This part seats both the rear guide rail and the drive rack of a robot's floor track, and keeps them parallel. Sizes across the track are from the middle of the beam below, which is 120 wide with 10 mm corner radii, wall 5, and 2,400 long.

- Rail: size 35, foot from -32 to +2, M8 screws at 80 pitch, 13 deep.
- Runner block: reaches to +20, its underside 7.5 above the seat.
- Rack: module 2, 24 x 24, its back at +22, teeth outward. M6 screws at +30, 120 pitch, 13 deep.
- Pinion: its tips reach in to +42 and run 2 below the seat.
- The rack takes 5,800 N along the track at peak, at a pressure angle of 20 degrees. A block presses or lifts with up to 3 kN.
- Rails and racks bridge the joints between sections.

We need 72 a year.

Rail and rack must stay parallel over the whole track, so one rib locates both. It is 20 wide, from +2 to +22; the rail lies against one side and the rack's back against the other. At the 5,800 N peak the teeth push the rack back with 5,800 x tan 20° = 2,110 N, and the rib takes that instead of the M6 screws.

The rib is 5 high. The runner block passes over it at 7.5, which leaves 2.5.

The strip is 80 wide and ends at +40, 2 short of the pinion's tips, which dip below the seat there. The rack's teeth overhang that edge. Inward it ends at -40, so 10 mm of flat beam is left on each side for the weld.

It is S235 flat bar, 18 thick under the seats, which holds both screws' reach. Both seats and the rib's sides are milled after welding. Both rows of threads start half a pitch from the ends, so they run on across joints.

The model, in FreeCAD:

```python
"""Rack strip. Seat of the rear rail and the rack, which lie against the two sides of its rib; the front rail is set parallel from the carriage"""

import FreeCAD as App
import Part
from FreeCAD import Vector

G35_W, G35_PITCH, G35_SCREW = 34, 80, 8  # ISO 12090-1 profile rail, size 35
RACK_HOLE = 8
RACK_PITCH = 120
SECTION_L = 2400
RAIL_Y, REAR_BEAM_Y = 400, 415
STRIP_T = 18
RACK_STRIP_W = 80
DATUM_H = 5
X_RACK_Y = 437


def row(count, pitch, y=0):
    return [((k - (count - 1) / 2) * pitch, y) for k in range(count)]


def rail_holes(length, y=0):
    return row(round(length / G35_PITCH), G35_PITCH, y)


def rack_holes(length, y=0):
    return row(round(length / RACK_PITCH), RACK_PITCH, y)


def plate(w, h, t, *holes):
    """A rectangular plate about its middle plane; holes are (points, diameter)."""
    piece = Part.makeBox(w, h, t, Vector(-w / 2, -h / 2, -t / 2))
    drills = [
        Part.makeCylinder(d / 2, t + 2, Vector(x, y, -t / 2 - 1))
        for points, d in holes
        for x, y in points
    ]
    return piece.cut(Part.makeCompound(drills))


DATUM_Y = RAIL_Y + G35_W / 2 - REAR_BEAM_Y, X_RACK_Y - REAR_BEAM_Y

strip = plate(
    SECTION_L,
    RACK_STRIP_W,
    STRIP_T,
    (rail_holes(SECTION_L, RAIL_Y - REAR_BEAM_Y), G35_SCREW),
    (rack_holes(SECTION_L, X_RACK_Y + RACK_HOLE - REAR_BEAM_Y), 6),
)
rib = Part.makeBox(
    SECTION_L,
    DATUM_Y[1] - DATUM_Y[0],
    DATUM_H,
    Vector(-SECTION_L / 2, DATUM_Y[0], STRIP_T / 2),
)

result = strip.fuse(rib).removeSplitter()
Part.show(result)
```
